Each conveyor drive must show its ratings for as long as it runs. This part carries them on the outside of a round terminal box.

- Box: powder-coated aluminium with a level axis. Its side is 95 mm across at 2.5 mm behind the front rim, and from there narrows toward the back by 1° a side.
- Free surface: the upper half of the side, from 2.5 to 28 mm behind the rim. A cable gland takes up part of the lower half.
- Text field: at least 20 mm wide and 90 mm long, readable from above.
- The box has no holes to spare, as it must stay watertight.
- Outdoors, often wet and dirty, -25 to +40 °C. There is no load but cleaning.
- 3,000 a year, for several drum lengths and speeds.

The plate has to follow a curved, watertight wall, so it is glued on and needs no holes. I choose aluminium sheet, 1050-H14: it doesn't rust, and it expands with the aluminium box. A laser engraves the ratings and cuts the blank, which is then rolled with the text outside and tumbled to break its edges. A bare plate would show no ratings; these are 0.1 mm deep, so that they outlast weather and cleaning. They differ with the drum's length and speed, so the laser takes them from each drum's own data, and the model shows the sheet that all the plates share.

The sheet is 0.6 mm thick. Rolled to an inside radius of 47.35 mm, its skin stretches by 0.6 / (2 × 47.65) = 0.6%. That is well past this metal's elastic limit of about 0.15%, so the plate keeps its curve. A flat plate pressed onto the box would pull at the adhesive for good.

It is 22 mm wide, within the 25.5 mm of free wall. It covers 120° of the box, which gives a length of 47.65 × 2.09 = 100 mm, enough for the text field. With its middle at the top, it stays on the upper half, clear of the gland, and can be read from above.

The model, in OpenSCAD:

```openscad
// Rating plate. Rolled to the box's side, about Z; its middle lies on +Y.
// The ratings are engraved 0.1 deep in the outer face before rolling. They differ from drum to drum, and aren't drawn.
// z = 0 is the middle of its width, 14.5 mm behind the box's front rim.
// GLAND_BOSS_TO, where the side is BOX_D across, and PLATE_Z are measured forward from a plane 33 mm behind that rim.

$fn = 360;

BOX_D = 95;
BOX_DRAFT = 1;
GLAND_BOSS_TO = 30.5;
PLATE_ARC = 120;
PLATE_W = 22;
PLATE_T = 0.6;
PLATE_Z = 18.5;
PLATE_GLUE = 0.06;
PLATE_R = BOX_D / 2 + PLATE_GLUE - (GLAND_BOSS_TO - PLATE_Z) * tan(BOX_DRAFT);

module plate() {
    rotate([0, 0, 90 - PLATE_ARC / 2])
        rotate_extrude(angle = PLATE_ARC)
            translate([PLATE_R, -PLATE_W / 2])
                square([PLATE_T, PLATE_W]);
}

plate();
```
